- Limits how far a transformer's cover can crush its gasket along one long side of the tank.
- Datum: the outer face of the tank rim's upright leg and the middle of its length.
- It lies on a steel rim flange that reaches 40 mm out and 535 mm each way. The flat steel cover comes down on it.
- The nitrile gasket is 12 mm wide and 8 mm thick when free, from 2.5 mm inside the datum to 9.5 mm outside. It must end up 6 mm thick, and needs room to spread.
- Twelve M10 bolts pass through cover, stop and flange, 23 mm out, evenly spaced from −518 to 518 mm.
- The bolts' tightening force, less what squeezes the gasket, goes through the stop.
- Outdoors, −25 to 40 °C, under the cover's edge.
- Two per tank, 1,000 a year.

A hard stop makes the gasket's squeeze independent of how tightly the crew pulls the bolts. Its thickness is therefore the gasket's final one: 6 mm, a squeeze of 25%. Standard 25 × 6 mm flat bar in S235 has that size already, so it is only sawn, welded on and drilled.

Rubber keeps its volume, so the gasket spreads to 12 × 8 / 6 = 16 mm, and its outer edge moves from 9.5 to 11.5 mm. The bar starts at 12 mm, just clear of it. It ends at 37 mm, which leaves a 3 mm ledge on the flange for stitch welds.

The length is 1,064 mm. This carries the bar 14 mm past the last bolts, so the corners are supported too.

The 12 mm holes are drilled through bar and flange together after welding. Drilled beforehand, twelve holes over a metre would have to survive the weld's distortion and still line up.

CAD program (OpenSCAD, mm):

```openscad
// Long stop.

$fn = 96;

TANK_L = 990;
STOP = 6;  // flat bar, which the bolts clamp: the gasket is squeezed to its thickness
STOP_W = 25;
STOP_OUT = 37;
BOLT_OUT = 23;
LONG_BOLTS = 12;
BOLT_HOLE = 12;
BOLT_X = TANK_L / 2 + BOLT_OUT;
LONG_ROW = [for (k = [0 : LONG_BOLTS - 1]) BOLT_X * (2 * k / (LONG_BOLTS - 1) - 1)];
length = TANK_L + 2 * STOP_OUT;
eps = 0.01;

difference() {
    translate([-length / 2, STOP_OUT - STOP_W, 0])
        cube([length, STOP_W, STOP]);
    for (x = LONG_ROW)
        translate([x, BOLT_OUT, -eps])
            cylinder(d = BOLT_HOLE, h = STOP + 2 * eps);
}
```
